The forearm of a palletizing robot turns at the elbow on a lower arm whose head is 170 mm wide; from the elbow axis and the arm's middle plane, a 64 mm wide push-link eye joins it 400 mm behind, 72 mm to one side, on caps with Ø55 mm spigots, and the wrist's pivot lies 1,025 mm ahead, with a Ø45 mm pin in two 45 × 75 × 20 mm tapered bearings and 8 mm seals, between ears 206 mm apart. The elbow's caps have Ø80 mm spigots, the angle between the arms runs from 22.5° to 155° with polyurethane buffers just beyond, and a 28 mm conduit must pass from elbow to wrist, out of harm's way but within reach. It carries 120 kg and a 44 kg wrist, takes 6,750 N·m and 44 kN from the link at peak, works in dust, and is made 200 times a year.

Every kilogram here also loads the shoulder, so the beam is a hollow box: 130 mm wide with 8 mm walls, and the conduit runs inside. Ductile iron, sand cast round a core, gives that shape in one piece. Slots in the flanks, the open mouth at the elbow and a window at the nose support the core and later let hands in.

Towards the elbow the flanks spread to take the lower arm's head between bosses 176 mm apart, 3 mm clear on each side. The mouth must stay open below for the arm to swing in. Where the belly wall ends, the flanks alone carry the bending, so they thicken there to 26 mm.

The tail's fork has a 70 mm slot for the link. The nose eye is 200 mm wide, which sets the wrist's bearings far apart. A cast wedge and a ribbed bar meet the buffers.

The elbow fork measures 268 mm over its faces, so its bores are cut from both sides.

The model, in build123d:

```python
"""Forearm."""

import math
from collections import namedtuple
from build123d import *

DRILL_POINT, HSS_POINT = 140, 118  # carbide drills on the machines, twist drills in the jigs
Eye = namedtuple("Eye", "x y r")  # an outline wraps round an eye; its other nodes are corners (x, y, radius)
Holes = namedtuple("Holes", "face spots d depth kind sunk point", defaults=("plain", 0, DRILL_POINT))  # plain, tap or ream; sunk: counterbore depth
Bore = namedtuple("Bore", "face steps")  # steps: (diameter, depth under the face)
Bearing = namedtuple("Bearing", "bore outer width land seal corner", defaults=(1,))  # land, seal: shaft diameter and width of the lip seal beside it; corner: radius at the bore


def near(z, at=(0, 0)):
    return Plane((*at, z), x_dir=(1, 0, 0), z_dir=(0, 0, 1))


def far(z, at=(0, 0)):
    return Plane((*at, z), x_dir=(-1, 0, 0), z_dir=(0, 0, -1))


def above(y, x=0, z=0):
    return Plane((x, y, z), x_dir=(1, 0, 0), z_dir=(0, 1, 0))


def below(y, x=0, z=0):
    return Plane((x, y, z), x_dir=(1, 0, 0), z_dir=(0, -1, 0))


def polar(radius, angle, centre=(0, 0)):
    return centre[0] + radius * math.cos(math.radians(angle)), centre[1] + radius * math.sin(math.radians(angle))


def ring(diameter, count, first=0):
    return [polar(diameter / 2, first + 360 * k / count) for k in range(count)]


def seats(bearing, at, low, high):
    """The two seats of an opposed pair of bearings, each with its seal."""
    return [Bore(face, [(bearing.outer - TIGHT, bearing.width + bearing.seal)]) for face in (near(high, at), far(low, at))]


DRAFT = 1  # degrees, on cast walls
BLEND, SMALL_BLEND = 3, 2.5  # where bosses, lugs and ribs meet a cast wall
LEAD_IN = 0.8  # chamfer of bores, spigots and shaft ends
TIGHT = 0.06  # interference of press fits and of the cups of roller bearings
GAP = 3  # between links that swing past each other
PITCH = {3: 0.5, 4: 0.7, 5: 0.8, 6: 1, 8: 1.25, 10: 1.5, 12: 1.75, 16: 2, 20: 2.5, 24: 3}
CLEAR = {3: 3.4, 4: 4.5, 5: 5.5, 6: 6.6, 8: 9, 10: 11, 12: 13.5, 16: 17.5}
COUNTERBORE = {5.5: 10, 6.6: 11, 8: 17, 9: 15, 11: 18, 13.5: 20, 17.5: 26}
TOOLING = 6.8  # diameter of the holes that hold the casting on the machine table
TOOLING_DISH = (11, 10)  # radius and depth of the dish that sinks such a hole under a machined face
LOWER_ARM, FOREARM, CRANK = 945, 1025, 400
RISE = 8.3
ELBOW_STOP = 157  # where the lower arm's rear buffers are met; the wedge meets the front ones at 21.5
ELBOW_BEARING = Bearing(65, 100, 23, 80, 10)  # 32013
PIVOT_BEARING = Bearing(45, 75, 20, 55, 8)  # 32009
BUFFER = (72, 48, 20)
BUFFER_SCREWS = [(-20, 12), (20, -12)]
ARM_HEAD = 85
WINDOW_HALF = 30
ARM_PADS = [(610, 690, 110, 124, 54), (500, 554, 121, 143, 30), (750, 830, -80, -62, 54)]  # x from, to; y from, to; half the width
BUFFER_TAPS = [Holes(face, BUFFER_SCREWS, 6, 12, "tap", point=HSS_POINT) for z in (25, -25) for face in (above(ARM_PADS[0][3], 650, z), below(ARM_PADS[2][2], 790, z))]
HOLDER_SEAT = (24, 17)  # diameter and thickness of the wall under a holder
LINK_Z, LINK_EYE, FORK_HALF = 72, 32, 66  # the link's plane, half its eye, half of a fork over its caps
CAP_D, CAP_THICK, CAP_CIRCLE, FORK_BOSS_R = 82, 9, 68, 66
CAP_SCREWS = ring(CAP_CIRCLE, 6)


def fork_bores(at, far_face):
    """Both prongs of a fork for the push link: a recess for the cap and a bore for its spigot."""
    prong, extra = FORK_HALF - LINK_EYE - GAP, LINK_Z - FORK_HALF - far_face
    return [Bore(face, [(CAP_D + 1, CAP_THICK + more), (PIVOT_BEARING.land, prong + more)])
            for face, more in ((near(LINK_Z + FORK_HALF, at), 0), (far(far_face, at), extra))]


def cap_taps(bores):
    return [Holes(seat.face.offset(-seat.steps[0][1]), CAP_SCREWS, 5, 11, "tap") for seat in bores]


FOREARM_WALL, FOREARM_EDGE, BEAM_HALF, FOREARM_HALF, BEAM_SKEW = 8, 7, 65, 128, 9
FOREARM_BACK = [Eye(CRANK, 0, 64), (-30, 259, 540), Eye(-FOREARM, 3, 65)]
FOREARM_SIDE = [*FOREARM_BACK, (-96, 91, 10), Eye(0, 0, 90), (145, 8, 150), (290, -24, 200)]
FOREARM_PLAN = [(-1300, -BEAM_HALF, 12), (-200, -BEAM_HALF, 30), (-65, -FOREARM_HALF, 30), (160, -FOREARM_HALF, 60), (335, -17, 60), (700, -17, 12),
                (700, FOREARM_HALF, 12), (-65, FOREARM_HALF, 30), (-200, BEAM_HALF, 30), (-1300, BEAM_HALF, 12)]
BEVEL_Y, BEVEL_ANGLE = 127, 35  # above this line the sides of the hump lean in
FOREARM_MOUTH = [(-112, -150, 10), (520, -150, 10), (520, 110, 10), (388, 110, 10), (362, 58, 10), (100, 120, 10), (-112, 120, 10)]
FOREARM_SLOTS = [[Eye(-859, 37, 27), Eye(-756, 55, 27)], [Eye(-387, 125, 28), Eye(-270, 149, 28)]]
NOSE_WINDOW = [(-1120, -100, 8), (-945, -100, 8), (-945, 10, 8), (-1120, 10, 8)]
WEDGE, WEDGE_HALF = [(-363, 12, 5), (-286, 41, 5), (-286, 66, 5), (-371, 52, 5)], 52  # meets the front buffers
STOP_BAR, STOP_RIB = (74, 14), (16, 66)  # a T across the tail, which meets the rear buffers
STOP_FACE = Rot(0, 0, ELBOW_STOP) * Pos(BUFFER_TAPS[1].face.origin.X - LOWER_ARM, BUFFER_TAPS[1].face.origin.Y - BUFFER[2])
KNEE, KNEE_WALL = [Eye(-135, 90, 36), Eye(-60, 70, 58)], 26  # thick flanks where the belly ends: 180 MPa when the brake of the push link's drive falls in
ELBOW_R, ELBOW_FACE, NOSE_BOSS_R, NOSE_FACE, TAIL_FAR = 95, 134, 49, 100, -22
ELBOW_BORES = [Bore(face, [(ELBOW_BEARING.land, ELBOW_FACE - ARM_HEAD - GAP)]) for face in (near(ELBOW_FACE), far(-ELBOW_FACE))]
ELBOW_TAPS = [Holes(seat.face, ring(152, 8), 8, 16, "tap") for seat in ELBOW_BORES]
TAIL_BORES = fork_bores((CRANK, 0), TAIL_FAR)
NOSE_SEATS = seats(PIVOT_BEARING, (-FOREARM, 0), -NOSE_FACE, NOSE_FACE)
ZERO_SCREWS = [(0, -20), (0, 0), (0, 20)]
FOREARM_ZERO = Holes(near(BEAM_HALF, (-925, 23)).rotated((0, 0, RISE)), ZERO_SCREWS, 5, FOREARM_WALL, "tap")
BELLY_SLOPE = 9.4
BELLY = Plane((-704, -12, 0), x_dir=(*polar(1, BELLY_SLOPE), 0), z_dir=(*polar(1, BELLY_SLOPE - 90), 0))
BELLY_HOLES = Holes(BELLY, [(0, 0), (450, 0)], CLEAR[6], HOLDER_SEAT[1])
FOREARM_TOOLING = Holes(near(ELBOW_FACE), [polar(76, 112.5), (-968, 12)], TOOLING, 2 * ELBOW_FACE)


def arcs(nodes, inset=0):
    """Start, middle and end of each arc of an outline that runs counter-clockwise through corners and round eyes."""
    spots = [Vector(n[0], n[1]) for n in nodes]
    wraps = [n.r if isinstance(n, Eye) else 0 for n in nodes]
    headings = []
    for k in range(len(nodes)):
        span = spots[(k + 1) % len(nodes)] - spots[k]
        headings.append(math.atan2(span.Y, span.X) - math.asin((wraps[(k + 1) % len(nodes)] - wraps[k]) / span.length))
    for k, node in enumerate(nodes):
        turn = (headings[k] - headings[k - 1]) % math.tau
        if not wraps[k] and turn > math.pi:
            turn -= math.tau
        outward = [Vector(math.sin(a), -math.cos(a)) for a in (headings[k - 1] + turn * f for f in (0, 0.5, 1))]
        way = math.copysign(1, turn)
        radius = way * max(node[2] - way * inset, min(node[2], 3))
        centre = spots[k] if wraps[k] else spots[k] - outward[1] * ((radius + inset) / math.cos(turn / 2))
        yield [centre + out * radius for out in outward]


def outline(nodes, inset=0):
    bends = list(arcs(nodes, inset))
    with BuildSketch() as sketch:
        with BuildLine():
            for bend, after in zip(bends, bends[1:] + bends[:1]):
                ThreePointArc(*bend)
                Line(bend[2], after[0])
        make_face()
    return sketch.face()


def slab(nodes, low, high, edge=0, parting=0, inset=0, draft=DRAFT):
    """An outline from z = low to high, drafted away from the parting, with both rims rounded."""
    parting = min(max(parting, low), high)
    with BuildPart() as part:
        loft([Pos(0, 0, z) * outline(nodes, inset + abs(z - parting) * math.tan(math.radians(draft))) for z in sorted({low, parting, high})], ruled=True)
        if edge:
            levels = part.edges().group_by(Axis.Z)
            fillet(levels[0] + levels[-1], edge)
    return part.part


def boss(at, radius, low, high, edge=3, parting=0):
    """A round boss along Z, drafted away from the parting."""
    parting = min(max(parting, low), high)
    side = [(radius - abs(z - parting) * math.tan(math.radians(DRAFT)), z, edge * (z in (low, high))) for z in sorted({low, parting, high})]
    return Pos(*at) * spun([(0, low, 0), *side, (0, high, 0)])


def across(nodes, skew=0, inset=0, reach=600):
    """A plan (x, z) drawn through the side view."""
    with BuildPart() as part:
        extrude(Rot(0, 0, skew) * (Plane.XZ * outline(nodes, inset)), amount=reach, both=True)
    return part.part


def spun(corners):
    """A body of revolution about Z through corners (radius, z, blend)."""
    with BuildPart() as part:
        with BuildSketch(Plane.XZ) as sketch:
            Polygon(*[c[:2] for c in corners], align=None)
            for r, z, blend in corners:
                if blend:
                    fillet(sketch.vertices().sort_by_distance((r, z, 0))[0], blend)
        revolve(axis=Axis.Z)
    return part.part


def tube(outer, inner, low, high):
    return spun([(inner / 2, low, 0), (outer / 2, low, 0), (outer / 2, high, 0), (inner / 2, high, 0)])


def drilled_depth(holes):
    """How far the drill's full diameter goes: past a thread, or past the reamer."""
    return holes.depth + {"tap": 3 * PITCH.get(holes.d, 0), "ream": 2, "plain": 0.5}[holes.kind]


def drill_size(holes):
    return {"tap": round(holes.d - PITCH.get(holes.d, 0) + 0.01, 1), "ream": holes.d - 0.2 if holes.d < 13 else round(holes.d) - 0.5, "plain": holes.d}[holes.kind]


def on(holes, lift=0):
    """Where the head of each screw of a pattern bears."""
    return [holes.face.location * Pos(x, y, lift - holes.sunk) for x, y in holes.spots]


def drilled(*patterns):
    """The room of drilled, tapped, reamed and counterbored holes."""
    rooms = []
    for holes in patterns:
        r, core, deep = holes.d / 2, drill_size(holes) / 2, drilled_depth(holes)
        mouth = [(COUNTERBORE[holes.d] / 2, 1), (COUNTERBORE[holes.d] / 2, -holes.sunk), (r, -holes.sunk)] if holes.sunk else [(r, 1)]
        step = [(r, -holes.depth), (core, -holes.depth)] if core < r else []
        tip = [(core, -deep), (0, -deep - core / math.tan(math.radians(holes.point / 2)))]
        room = spun([(*p, 0) for p in reversed([(0, 1), *mouth, *step, *tip])])
        rooms += [place * room for place in on(holes, holes.sunk)]
    return rooms


def bored(*bores):
    """The room of stepped bores, each step with its lead-in."""
    rooms = []
    for face, steps in bores:
        points, top = [(0, 1), (steps[0][0] / 2 + LEAD_IN, 1)], 0
        for d, depth in steps:
            points += [(d / 2 + LEAD_IN, -top), (d / 2, -top - LEAD_IN), (d / 2, -depth)]
            top = depth
        rooms.append(face.location * spun([(*p, 0) for p in reversed([*points, (0, -top)])]))
    return rooms


def sharp_edges(part, least=25, most=180):
    """The edges at which two faces meet at an angle between these."""
    sides = {}
    for face in part.faces():
        for edge in face.edges():
            sides.setdefault(edge, []).append(face)
    return [e for e, f in sides.items() if len(f) == 2 and least < f[0].normal_at(e @ 0.5).get_angle(f[1].normal_at(e @ 0.5)) < most]


def roots(builder, select=Select.NEW):
    """The inside corners that the last feature has made."""
    edges, normals = set(builder.edges(select)), {}
    for face in builder.faces():
        for edge in [e for e in face.edges() if e in edges]:
            normals.setdefault(edge, []).append(face.normal_at(edge @ 0.5))
    return [e for e, n in normals.items() if len(n) == 2 and n[0].cross(n[1]).dot(e % 0.5) < -0.1]


def shoulder_bore(bearing):
    """The bore between two bearings, on whose ends their cups rest."""
    return bearing.outer - 9


def box_nodes(x0, x1, y0, y1, radius):
    return [(x0, y0, radius), (x1, y0, radius), (x1, y1, radius), (x0, y1, radius)]


def dish(at, face, way=1):
    """The cast dish round a tooling hole."""
    return boss(at, TOOLING_DISH[0] + 1, *sorted((face - way * TOOLING_DISH[1], face + way * 20)), parting=face + way * 20)


def forearm_bounds(inset=0):
    """The forearm's flanks: its plan, and the two slopes of the hump."""
    slope = math.tan(math.radians(BEVEL_ANGLE))
    ridge = BEVEL_Y + FOREARM_HALF / slope - inset / math.sin(math.radians(BEVEL_ANGLE))
    with BuildPart() as part:
        add(across(FOREARM_PLAN, BEAM_SKEW, inset))
        with BuildSketch(Plane.YZ.offset(CRANK + 100)):
            Polygon((ridge, 0), (ridge - 600, 600 * slope), (ridge - 600, -600 * slope), align=None)
        extrude(amount=-(FOREARM + CRANK + 180), mode=Mode.INTERSECT)
        fillet(sharp_edges(part.part, most=55), 16)
    return part.part


def forearm_room(inset):
    with BuildPart() as part:
        add(slab(FOREARM_SIDE, -ELBOW_FACE, ELBOW_FACE, inset=inset + 1, draft=0))
        add(slab(FOREARM_MOUTH, -ELBOW_FACE, ELBOW_FACE, inset=inset - FOREARM_WALL, draft=0))
        add(forearm_bounds(inset), mode=Mode.INTERSECT)
    return part.part


def forearm_skin():
    with BuildPart() as part:
        add(slab(FOREARM_SIDE, -ELBOW_FACE, ELBOW_FACE))
        add(forearm_bounds(), mode=Mode.INTERSECT)
        fillet(sharp_edges(part.part), FOREARM_EDGE)
    return part.part


def forearm_casting(stock=0):
    slot, tail, nose = LINK_EYE + GAP, (CRANK, 0), (-FOREARM, 0)
    with BuildPart() as knees:
        add(slab(KNEE, -ELBOW_FACE, ELBOW_FACE, draft=0))
        add(across(FOREARM_PLAN, BEAM_SKEW, KNEE_WALL), mode=Mode.SUBTRACT)
    with BuildPart() as room:
        add(forearm_room(FOREARM_WALL))
        add(knees.part, mode=Mode.SUBTRACT)
    with BuildPart() as part:
        add(forearm_skin())
        add(slab(WEDGE, -WEDGE_HALF, WEDGE_HALF, 3))
        fillet(roots(part), SMALL_BLEND)
        add(room.part, mode=Mode.SUBTRACT)
        add([slab(nodes, -FOREARM_HALF, FOREARM_HALF, draft=0) for nodes in FOREARM_SLOTS], mode=Mode.SUBTRACT)
        fillet(part.edges(Select.NEW), SMALL_BLEND)
        add(slab(NOSE_WINDOW, -WINDOW_HALF - 8, WINDOW_HALF + 8, 6), mode=Mode.SUBTRACT)
        for side in (1, -1):
            add(boss((0, 0), ELBOW_R, *sorted((side * 110, side * (ELBOW_FACE + stock))), edge=0))
            add(boss((0, 0), 58, *sorted((side * (ARM_HEAD + GAP), side * 120))))
            fillet(roots(part), BLEND)
            add(dish(FOREARM_TOOLING.spots[0], side * ELBOW_FACE, side), mode=Mode.SUBTRACT)
        add(boss(tail, FORK_BOSS_R, LINK_Z + slot, LINK_Z + FORK_HALF, 4))
        add(boss(tail, FORK_BOSS_R, TAIL_FAR, LINK_Z - slot, 4))
        add(boss(nose, NOSE_BOSS_R, -NOSE_FACE - stock, NOSE_FACE + stock, edge=0))
        fillet(roots(part), BLEND)
        add(Pos(*nose) * tube(shoulder_bore(PIVOT_BEARING), 0, -FOREARM_HALF, FOREARM_HALF), mode=Mode.SUBTRACT)
        add([place * tube(HOLDER_SEAT[0], 0, -BELLY_HOLES.depth, 0) for place in on(BELLY_HOLES)])  # seats of the conduit holders
        for (wide, deep), start in ((STOP_BAR, 0), (STOP_RIB, 2)):
            bar = slab(box_nodes(-wide / 2, wide / 2, -deep, -start, 5), -ELBOW_FACE, ELBOW_FACE, draft=0)
            add(STOP_FACE * bar & forearm_bounds(FOREARM_WALL / 4))
    return part.part


with BuildPart() as part:
    add(forearm_casting())
    add(bored(*ELBOW_BORES, *TAIL_BORES, *NOSE_SEATS), mode=Mode.SUBTRACT)
    add(drilled(*ELBOW_TAPS, *cap_taps(TAIL_BORES), FOREARM_ZERO, BELLY_HOLES, FOREARM_TOOLING), mode=Mode.SUBTRACT)

result = part.part
```
